- This is a weight plate on a toy barbell, in the form of a gear that pupils can spin with a finger.
- Datum: the centre of the barbell's axle, a 6 mm wooden rod.
- The plate turns freely on the axle and meshes with nothing.
- A rubber ring of 2 mm cord sits on the axle against each face. The rings should rub just enough to keep the plate where it is left.
- A thumb-worked cylinder lifts the barbell, so the plate should weigh no more than 15 g.
- Children handle it: no needle-sharp points, and no teeth that snap off.
- It is used indoors, and 2,000 are needed a year.

Solid wood would have short grain in some of the teeth wherever they stand round the rim. Plywood has layers both ways, so I cut the gear from a 5 mm sheet by laser, which makes the outline and bore together and needs no tool.

Eighteen teeth on a 70 mm outside diameter correspond to module 3.5. Each tooth is nearly 8 mm wide at its base and ends in a 2 mm flat, so it reads as a gear without a sharp tip. The gear weighs about 10 g.

The bore is 6.4 mm, which leaves 0.4 mm on the rod, enough to spin freely without reaming. The faces stay flat, with no hub, so that the rings bear directly on the wood.

The model, in FreeCAD:

```python
"""Gear."""

import FreeCAD as App
import Part
from FreeCAD import Vector
from math import cos, radians, sin, sqrt


def ahead(point, angle, along, across=0):
    """The point that lies so far along a direction, and so far to its left."""
    c, s = cos(radians(angle)), sin(radians(angle))
    return Vector(point[0] + along * c - across * s, point[1] + along * s + across * c, 0)


PLY = 5
TEETH, GEAR_TIP, GEAR_BORE = 18, 35, 6.4
TOOTH = ((28.8, 3.9), (32, 2.8), (GEAR_TIP, 1))  # radius and half width along a flank
GEAR_ROOT = 28

flank = [(sqrt(r**2 - half**2), half) for r, half in TOOTH]
step = 360 / TEETH
edges = []
for k in range(TEETH):
    rising = [ahead((0, 0), k * step, x, -y) for x, y in flank]
    falling = [ahead((0, 0), k * step, x, y) for x, y in reversed(flank)]
    root = ahead((0, 0), (k + 0.5) * step, GEAR_ROOT)
    following = ahead((0, 0), (k + 1) * step, flank[0][0], -flank[0][1])
    edges.append(Part.Arc(*rising).toShape())
    edges.append(Part.LineSegment(rising[-1], falling[0]).toShape())
    edges.append(Part.Arc(*falling).toShape())
    edges.append(Part.Arc(falling[-1], root, following).toShape())

gear = Part.Face(Part.Wire(edges)).extrude(Vector(0, 0, PLY))
gear = gear.cut(Part.makeCylinder(GEAR_BORE / 2, PLY))

result = gear
Part.show(result)
```
